Design the shaft that turns a door closer's arm movement into piston travel. All positions are from its middle.

- It meshes with a 20 degree, module 1.5 rack whose datum line is 10.2 mm from the shaft's axis. Turning 137.5 degrees must move the rack 23.4 mm.
- Needle bearings for 16 mm journals lie at ±11.8 to ±23.8 mm. Cap floors with 15.2 mm holes lie at ±24.5 mm.
- O-rings, 15 x 2 mm, seal at ±27.2 mm and are already in place when the caps slide on.
- The arm has an 11.1 mm square socket, 11 mm deep, starting at 30.5 mm, and is held by an M6 screw. It may go on either end.
- The shaft enters through a 27 mm bore, and the fitter must find the right tooth: with the arm parallel to the rack, it points straight into the rack's fourth gap, counted from the spring end. The socket's sides lie along and across the arm.
- Torque: 68 N·m. Quantity: 40,000 a year.

23.4 mm over 137.5 degrees (2.4 rad) gives a pitch radius of 9.75 mm: 13 teeth of module 1.5. The rack's line lies 0.45 mm farther out, a profile shift of 0.3, which also avoids undercut. The tips measure 23.4 mm and pass the 27 mm bore.

The root radius is 8.3 mm, just above the 8 mm journal, so a hob can run out over it. The shaft is turned from 16MnCr5, milled, hobbed, case-hardened and ground on journals and sealing lands.

The 11 mm squares are the weakest section: 68 N·m / (0.208 × 11³), plus some 6% for the tapped hole, is about 260 MPa. Their corners are turned to 14 mm, and a cone leads up to the 15 mm land, so the O-rings aren't cut. Both ends have a square, an M6 thread and a dot over the timed tooth.

CAD program (CadQuery, mm):

```python
"""Pinion."""

import math
import cadquery as cq

MODULE, TEETH, SHIFT, BACKLASH, GEAR_W = 1.5, 13, 0.3, 0.15, 22
JOURNAL, JOURNAL_END, SEAL_LAND, SEAL_END = 16, 24.3, 15, 29  # a cone leads from the square's corners up to the seal's land
SQUARE, SQUARE_CORNERS, SQUARE_FROM, PINION_END = 11, 14, 30.5, 41
TIMING_MARK = (1.4, 4.3)  # diameter and radius of the dot over the tooth that goes into the rack's fourth gap


def cos(degrees):
    return math.cos(math.radians(degrees))


def tan(degrees):
    return math.tan(math.radians(degrees))


POINT = tan(31)  # height of a drill's point for each mm of radius
PITCH_R = MODULE * TEETH / 2
TIP_R = PITCH_R + MODULE * (1 + SHIFT)


def turned(profile):
    """The solid of revolution about z of a list of (radius, z)."""
    return cq.Workplane("XZ").polyline(profile).close().revolve(360, (0, 0), (0, 1))


def drilling(d, depth):
    """A drilled hole below z = 0, with the drill's point."""
    return turned([(0, 1), (d / 2, 1), (d / 2, -depth), (0, -depth - d / 2 * POINT)])


def pinion_outline(stock=0):
    """One half, from the end to the teeth."""
    end, land, journal = SQUARE_CORNERS / 2, SEAL_LAND / 2 + stock, JOURNAL / 2 + stock
    cone = (SQUARE_FROM - SEAL_END) / (SEAL_LAND / 2 - end)
    return [(end - 0.5, PINION_END), (end, PINION_END - 0.5), (end, SQUARE_FROM), (land, SEAL_END - stock * cone), (land, JOURNAL_END),
            (journal, JOURNAL_END), (journal, GEAR_W / 2), (TIP_R, GEAR_W / 2)]


PINION_TAPPED, PINION_DRILLED = 12, 15  # M6

base, root = PITCH_R * cos(20), PITCH_R - MODULE * (1.25 - SHIFT)
thick = MODULE * (math.pi / 2 + 2 * SHIFT * tan(20)) - BACKLASH


def flank(r):
    lean = math.acos(min(base / r, 1))
    angle = thick / 2 / PITCH_R + tan(20) - math.radians(20) - math.tan(lean) + lean
    return r * math.cos(angle), r * math.sin(angle)


upper = [flank(base + (TIP_R - base) * k / 4) for k in range(5)]
lower = [(x, -y) for x, y in reversed(upper)]
foot_x, foot_y = flank(root - 0.5)
tooth = (
    cq.Workplane("XY")
    .moveTo(root - 0.5, 0)
    .lineTo(foot_x, foot_y)
    .lineTo(*upper[0])
    .spline(upper[1:], includeCurrent=True)
    .lineTo(TIP_R, 0)
    .lineTo(*lower[0])
    .spline(lower[1:], includeCurrent=True)
    .lineTo(foot_x, -foot_y)
    .close()
    .extrude(GEAR_W / 2, both=True)
)
gear = cq.Workplane("XY").circle(root).extrude(GEAR_W / 2, both=True)
for k in range(TEETH):
    gear = gear.union(tooth.rotate((0, 0, 0), (0, 0, 1), 360 * k / TEETH))

around_square = (
    cq.Workplane("XY", origin=(0, 0, SQUARE_FROM))
    .circle(JOURNAL)
    .rect(SQUARE, SQUARE)
    .extrude(PINION_END)
)
thread = cq.Workplane("XY", origin=(0, 0, PINION_END)).circle(3).extrude(-PINION_TAPPED)
mark = turned([(0, 0), (TIMING_MARK[0] / 2, 0), (0, -TIMING_MARK[0] / 2)])
half = (
    turned([(0, PINION_END), *pinion_outline()[:-1], (0, GEAR_W / 2)])
    .cut(around_square)
    .cut(thread)
    .cut(drilling(5, PINION_DRILLED).translate((0, 0, PINION_END)))
    .cut(mark.translate((TIMING_MARK[1], 0, PINION_END)))
)

result = gear.union(half).union(half.mirror("XY"))
```
